A conveyor tray for baggage has a roller at its nose whose standing axle must be held at both ends, and moved forward a few millimetres to tension and steer the belt. This part does that at one end. From the roller's axis: the axle's end is 10 mm round, reaches 12 mm across the space beside the tray's aluminium side rail, and has an M4 thread crosswise in the middle of that width. The rail ends 19 ahead, where a removable nose piece closes the front, 3 clear of the belt. A plate lies 22 below and a fixed wedge 16 above. The axle comes in from behind with its roller. At peak, the belt pulls each end backward with about 500 N. 80 a year, in grit and spray.

The belt only ever pulls backward, so the axle needs guiding up and down and one screw to pull against. That makes a flat fork: 35 × 30, cut by laser from 12 mm 6061 plate and welded to the side rail.

Its slot is 10.4 high for the 10 mm axle and open to the rear, so the roller slides in with its bearings already on. The slot ends 10 ahead of the axis. That lets the axle go 5 mm forward, of which at most 3 are of use before the belt meets the nose piece.

The front wall is 9 thick. An M4 countersunk screw goes through it into the axle's own cross thread and draws the axle forward; 500 N on 8.8 mm² is 57 N/mm². The head sinks flush with the rail's end, so the nose piece can close over it. The screw is therefore set with that piece off. At 15 above and below the axis, the block just clears the wedge.

The model, in build123d:

```python
"""Take-up block. The nose roller's axle slides in its slot, and a screw along x draws it out against the belt. It is set with the nose lip off."""

from build123d import *

CLEAR = {3: 3.4, 4: 4.5, 5: 5.5, 6: 6.6, 8: 9, 10: 11}
ROD_FLATS = 10
TAKE_UP_T, TAKE_UP_H, TAKE_UP_BACK, TAKE_UP_FRONT, TAKE_UP_WALL = 12, 30, 16, 19, 9
BELOW = (Align.CENTER, Align.CENTER, Align.MAX)
X = Vector(1, 0, 0)


def facing(point, way, across=None):
    """A place whose z points along way."""
    return Plane(point, x_dir=across, z_dir=way).location


def drill(d, deep):
    Cylinder(d / 2, deep, align=BELOW, mode=Mode.SUBTRACT)


def countersink(m, deep):
    """For an ISO 10642 head, 2.24 d across."""
    drill(CLEAR[m], deep)
    Cone(m / 2, 1.12 * m, 0.62 * m, align=BELOW, mode=Mode.SUBTRACT)


def span(x0, x1, y0, y1, radius=0, mode=Mode.ADD):
    """A rectangle between its edges."""
    with Locations(((x0 + x1) / 2, (y0 + y1) / 2)):
        if radius:
            RectangleRounded(abs(x1 - x0), abs(y1 - y0), radius, mode=mode)
        else:
            Rectangle(abs(x1 - x0), abs(y1 - y0), mode=mode)


with BuildPart() as block:
    with BuildSketch():
        span(-TAKE_UP_BACK, TAKE_UP_FRONT, -TAKE_UP_H / 2, TAKE_UP_H / 2)
        span(-2 * TAKE_UP_BACK, TAKE_UP_FRONT - TAKE_UP_WALL, -ROD_FLATS / 2 - 0.2, ROD_FLATS / 2 + 0.2, 2, Mode.SUBTRACT)
    extrude(amount=TAKE_UP_T / 2, both=True)
    with Locations(facing((TAKE_UP_FRONT, 0, 0), X)):
        countersink(4, TAKE_UP_WALL)

result = block.part
```
